- Closes a cable duct in the front of a robot's gear case, where two flat cables leave it. It must come off for service.
- Datum: centre of a round seal ring, 134 mm across, that stands on the same face; sideways and upward positive.
- Duct opening: from −40 to 14 mm sideways, and from −140 mm up to the ring.
- Machined land round it: from −52 to 26 mm sideways, down to −151 mm.
- The cables pass under the ring's edge in a rubber bush, 30 mm wide and centred, which stands 1.3 mm proud of the ring. The lid should close against it.
- Spatter and dust; no load but handling.
- 1,500 a year.

Nothing loads this cover, so a flat plate of 2 mm S235 is enough. It is laser cut and powder coated, and steel stands up to spatter better than a plastic lid would.

It is 78 mm wide, like the land, and overlaps the opening by 12 mm on either side and 10 mm below. Four M4 screws hold it, two on either side of the opening.

The upper edge has to follow a circle. Five corners joined by straight cuts come close enough: the edge stays clear of the ring by between 0.2 mm and a few millimetres. Where the bush stands 1.3 mm proud, that small gap turns into a squeeze of 0.3 to 1.1 mm, which shuts the cable exit without a separate seal.

CAD program (build123d, mm):

```python
"""Duct lid. x is sideways from the ring's centre; y is upward from the lid's lower edge, 150 below that centre. The lid lies on z = 0."""

import math
from typing import NamedTuple
from build123d import *

ELBOW_OFFSET = 150
WRIST_LENGTH = 200
CLEAR_BORE = 50
STOCK = 3  # on cast faces that are machined
LEAD = 0.5  # lead-in chamfer of seats and shafts
CORD_GROOVE = (1.5, 3)  # milled; the cord is squeezed by a quarter
RING_LEAD = (1, 30)
PITCH = {3: 0.5, 4: 0.7, 5: 0.8, 6: 1, 8: 1.25, 10: 1.5, 12: 1.75, 16: 2}
CLEARANCE = {3: 3.4, 4: 4.5, 5: 5.5, 6: 6.6, 8: 9, 10: 11, 12: 13.5, 16: 18.5}
COUNTERBORE = {3: 6.5, 4: 8, 5: 10, 6: 11, 8: 15, 10: 18, 12: 20, 16: 34}
DRILL_POINT = 140
REACH = 155  # a seat or a flat is clear this far above its level
CENTRE = (0, 0)


def ring(radius, count, first=0, about=CENTRE, step=None):
    """Spots on a circle."""
    angles = [math.radians(first + k * (step or 360 / count)) for k in range(count)]
    return tuple((about[0] + radius * math.cos(a), about[1] + radius * math.sin(a)) for a in angles)


def polar(radius, angle, about=CENTRE):
    return ring(radius, 1, angle, about)[0]


def grid(us, vs):
    return tuple((u, v) for u in us for v in vs)


def sign(side):
    return 1 if side[0] == "+" else -1


def opposite(side):
    return "+-"[side[0] == "+"] + side[1]


def point(axis, spot, level):
    u, v = spot
    return {"X": (level, u, v), "Y": (u, level, v), "Z": (u, v, level)}[axis[-1]]


def plane(axis, level):
    return {"X": Plane.YZ.offset(level), "Y": Plane.XZ.offset(-level), "Z": Plane.XY.offset(level)}[axis[-1]]


def facing(side, spot, level):
    """The place of a part whose own z points to that side."""
    return Plane(point(side, spot, level), x_dir=point(side, (1, 0), 0), z_dir=point(side, CENTRE, sign(side))).location


class Seat(NamedTuple):
    """Round faces, bores and counterbores, cut down to a level. mouth: the level of a fit's lead-in; steep: an O-ring goes in."""
    side: str
    spots: tuple
    d: float
    level: float
    mouth: float = None
    steep: bool = False

    @property
    def lead(self):
        """Width and depth of the lead-in."""
        return (RING_LEAD[0], RING_LEAD[0] / math.tan(math.radians(RING_LEAD[1]))) if self.steep else (LEAD, LEAD)


class Mouth(Seat):
    """Only the lead-in of a bore that is cut from its other end."""


class BackFace(Seat):
    """A round face that looks away from the spindle, cut through the bore in its middle."""


class Flat(NamedTuple):
    """A milled face or opening: u0, u1, v0, v1 with round corners."""
    side: str
    box: tuple
    level: float
    r: float = 12


class Groove(Flat):
    """A groove, as for a sealing cord: box and r are its middle line, level its floor."""


class Slot(NamedTuple):
    """A keyway or notch between two spots, milled from a level with a cutter of its width."""
    side: str
    spots: tuple
    level: float
    d: float
    depth: float


class Holes(NamedTuple):
    """Drilled from a level; with a pitch they are tapped to their depth."""
    side: str
    spots: tuple
    level: float
    d: float
    depth: float
    pitch: float = 0
    reamed: bool = False
    tip: float = DRILL_POINT


class Screws(NamedTuple):
    """A pattern of socket cap screws whose heads bear at a level, and the holes that it needs."""
    side: str
    spots: tuple
    level: float
    d: int
    length: int

    def places(self):
        return [facing(self.side, spot, self.level) for spot in self.spots]

    def tapped(self, face):
        return Holes(self.side, self.spots, face, self.d, self.length - abs(face - self.level) + 2 * PITCH[self.d], PITCH[self.d])

    def clear(self, far):
        return Holes(self.side, self.spots, self.level, CLEARANCE[self.d], abs(far - self.level) + 1)

    def clear_from(self, far):
        return self.clear(far)._replace(side=opposite(self.side), level=far)

    def sunk(self, d=None):
        return Seat(self.side, self.spots, d or COUNTERBORE[self.d], self.level)

    def about(self, centre):
        return self._replace(spots=tuple((u + centre[0], v + centre[1]) for u, v in self.spots))


class Sheet(NamedTuple):
    """Corners are (x, y) or (x, y, radius), anticlockwise; holes are (x, y, d). Bends have a radius of one thickness."""
    t: float
    corners: tuple
    holes: tuple = ()
    flanges: tuple = ()


def holes_for(screws):
    return tuple((u, v, CLEARANCE[screws.d]) for u, v in screws.spots)


def oblong(u0, u1, v0, v1, r):
    """An outline is a belt round circles (u, v, r), anticlockwise; a negative radius is a hollow."""
    return tuple(dict.fromkeys(((u0 + r, v0 + r, r), (u1 - r, v0 + r, r), (u1 - r, v1 - r, r), (u0 + r, v1 - r, r))))


DRUM_R = 208
UNDERSIDE = 8
FLOOR_SCREWS = Screws("-Z", ring(DRUM_R - 6, 6, 30), UNDERSIDE - 2, 4, 10)
CABLE_BOX = ((-47, 324, 15), (66, 324, 15), (0, 440, 15), (-47, 440, 15))
OUTLET_T = 8
OUTLET_AT, OUTLET_D = (-15, 389), 56
BOSS_FRONT = 240
BOSS_R = 67
DUCT = (-40, 14, 10, ELBOW_OFFSET - BOSS_R)  # the opening: from and to sideways, from and to upward; it ends level with the ring's lowest point
DUCT_SCREWS = Screws("+X", grid((-46, 20), (14, 62)), BOSS_FRONT + 2, 4, 10)
ADAPTER_T = 14
SENSOR_PLATE_T = 5
MOUNT_FACE = WRIST_LENGTH + ADAPTER_T + SENSOR_PLATE_T
MOUNT_SCREWS = Screws("+X", ring(37, 2, 60, step=60) + ring(37, 2, 240, step=60), MOUNT_FACE + 8, 5, 25)
SENSOR_SCREWS = Screws("-X", grid((85,), (-25, 35)), MOUNT_FACE - SENSOR_PLATE_T, 5, 12)


def tangents(circles):
    """The straight runs of a belt round circles."""
    runs = []
    for (u0, v0, r0), (u1, v1, r1) in zip(circles, circles[1:] + circles[:1]):
        normal = math.atan2(v1 - v0, u1 - u0) - math.acos((r0 - r1) / math.hypot(u1 - u0, v1 - v0))
        runs.append(((u0 + r0 * math.cos(normal), v0 + r0 * math.sin(normal)), (u1 + r1 * math.cos(normal), v1 + r1 * math.sin(normal)), normal))
    return runs


def belt(axis, level, circles, inset=0):
    circles = [(u, v, r - inset) for u, v, r in circles]
    with BuildSketch(plane(axis, level)) as outline:
        if len(circles) == 1:
            with Locations(circles[0][:2]):
                Circle(circles[0][2])
        else:
            runs = tangents(circles)
            with BuildLine():
                for (u, v, r), before, after in zip(circles, runs[-1:] + runs, runs):
                    sweep = (after[2] - before[2]) % math.tau - (math.tau if r < 0 else 0)
                    ThreePointArc(before[1], polar(r, math.degrees(before[2] + sweep / 2), (u, v)), after[0])
                    Line(after[0], after[1])
            make_face()
    return outline.sketch


def polygon(on, corners):
    """A sketch through (u, v) or (u, v, corner radius)."""
    with BuildSketch(on) as outline:
        with BuildLine():
            Polyline(*[c[:2] for c in corners], close=True)
        make_face()
        for c in corners:
            if len(c) > 2:
                fillet(outline.vertices().sort_by_distance((*c[:2], 0))[0], c[2])
    return outline.sketch


def turned(axis, profile, spot=CENTRE, mode=Mode.ADD):
    """Revolves (radius, level) about an axis through a spot."""
    along, across = Vector(point(axis, CENTRE, 1)), Vector(point(axis, (1, 0), 0))
    on = Plane(point(axis, spot, 0), x_dir=across, z_dir=across.cross(along))
    revolve(polygon(on, profile), Axis(on.origin, along), mode=mode)


def sleeve(inner, outer, start, end):
    return ((inner / 2, start), (outer / 2, start), (outer / 2, end), (inner / 2, end))


def rod(axis, spots, d, start, end, mode=Mode.ADD):
    with Locations(*[facing("+" + axis, spot, (start + end) / 2) for spot in spots]):
        Cylinder(d / 2, abs(end - start), mode=mode)


def prism(axis, circles, start, end, mode=Mode.ADD):
    extrude(belt(axis, start, circles), abs(end - start), dir=point(axis, CENTRE, end - start), mode=mode)


def bored_profile(feature):
    """What a feature takes away round each of its spots: (radius, height above its level)."""
    r = feature.d / 2
    if isinstance(feature, Seat):
        if feature.mouth is None:
            return sleeve(0, feature.d, 0, REACH)
        mouth = abs(feature.mouth - feature.level)
        if isinstance(feature, Mouth):
            return ((0, 0), (r + feature.lead[0] * (1 - mouth / feature.lead[1]), 0), (r + feature.lead[0], mouth), (0, mouth))
        return ((0, 0), (r, 0), (r, mouth - feature.lead[1]), (r + feature.lead[0], mouth), (0, mouth))
    core = r - feature.pitch / 2
    depth = feature.depth + 2 * feature.pitch
    thread = ((core, -feature.depth), (r, -feature.depth)) if feature.pitch else ()
    return ((0, -depth - core / math.tan(math.radians(feature.tip / 2))), (core, -depth), *thread, (r, 1), (0, 1))


def cutters(feature):
    """The solids that a feature takes away."""
    if isinstance(feature, BackFace):
        return cutters(Seat(opposite(feature.side), *feature[1:]))
    with BuildPart() as cutter:
        if isinstance(feature, Groove):
            for inset, mode in ((-CORD_GROOVE[1] / 2, Mode.ADD), (CORD_GROOVE[1] / 2, Mode.SUBTRACT)):
                extrude(belt(feature.side, feature.level, oblong(*feature.box, feature.r), inset), CORD_GROOVE[0] + 1, dir=point(feature.side, CENTRE, sign(feature.side)), mode=mode)
        elif isinstance(feature, Flat):
            prism(feature.side, oblong(*feature.box, feature.r), feature.level, feature.level + sign(feature.side) * REACH)
        elif isinstance(feature, Slot):
            prism(feature.side, [(*spot, feature.d / 2) for spot in feature.spots], feature.level - sign(feature.side) * feature.depth, feature.level + sign(feature.side) * STOCK)
        else:
            turned("Z", bored_profile(feature))
    return [cutter.part] if isinstance(feature, (Flat, Slot)) else [facing(feature.side, spot, feature.level) * cutter.part for spot in feature.spots]


def machine(features):
    """Takes milled faces, seats and holes out of the piece that is being built: first the faces, then the holes."""
    for kinds in ((Flat, Seat), (Holes, Slot)):
        if tools := [tool for feature in features if isinstance(feature, kinds) for tool in cutters(feature)]:
            add(tools, mode=Mode.SUBTRACT)


def sheet_piece(sheet):
    """A blank on z = 0 with its bent legs."""
    t = sheet.t
    with BuildPart() as piece:
        extrude(polygon(Plane.XY, sheet.corners), t, dir=(0, 0, 1))
        for x, y, d in sheet.holes:
            rod("Z", ((x, y),), d, 0, t, Mode.SUBTRACT)
        for leg in sheet.flanges:
            edge = Vector(leg.b) - Vector(leg.a)
            out, up = edge.normalized().cross(Vector(0, 0, 1)), Vector(0, 0, leg.way)
            root = Vector(*leg.a, t if leg.way < 0 else 0)
            with BuildSketch(Plane(root, x_dir=out, z_dir=out.cross(up))) as section:
                with BuildLine():
                    RadiusArc((0, 0), (2 * t, 2 * t), -2 * t)
                    Polyline((2 * t, 2 * t), (2 * t, 2 * t + leg.length), (t, 2 * t + leg.length), (t, 2 * t))
                    RadiusArc((t, 2 * t), (0, t), t)
                    Line((0, t), (0, 0))
                make_face()
            extrude(section.sketch, edge.length, dir=edge)
            for along, high, d in leg.holes:
                with Locations(Plane(root + edge.normalized() * along + up * (2 * t + high) + out * 1.5 * t, z_dir=out)):
                    Cylinder(d / 2, t + 0.2, mode=Mode.SUBTRACT)
    return piece.part


def disc(r):
    return ((0, 0, r),)


BASE_FLOOR = Sheet(2, disc(DRUM_R), holes_for(FLOOR_SCREWS))
OUTLET_PLATE = Sheet(OUTLET_T, CABLE_BOX, ((*OUTLET_AT, OUTLET_D),))
DUCT_LID = Sheet(2, ((DUCT[0] - 12, 0, 5), (DUCT[1] + 12, 0, 5), (DUCT[1] + 12, 86), (0, 82), (-22, 85.5), (-38, 93.5), (DUCT[0] - 12, 100)), holes_for(DUCT_SCREWS))
SENSOR_PLATE = Sheet(SENSOR_PLATE_T, ((0, 0, 48), (92, -35, 10), (92, 45, 10)), ((0, 0, CLEAR_BORE - 3), *holes_for(MOUNT_SCREWS), *holes_for(SENSOR_SCREWS)))
BELTED = (BASE_FLOOR, OUTLET_PLATE, SENSOR_PLATE)  # their corners are circles that the outline runs round
sheet = DUCT_LID
cuts = ()

with BuildPart() as piece:
    if sheet in BELTED:
        prism("Z", sheet.corners, 0, sheet.t)
        for x, y, d in sheet.holes:
            rod("Z", ((x, y),), d, 0, sheet.t, Mode.SUBTRACT)
    else:
        add(sheet_piece(sheet))
    machine(cuts)

result = piece.part
```
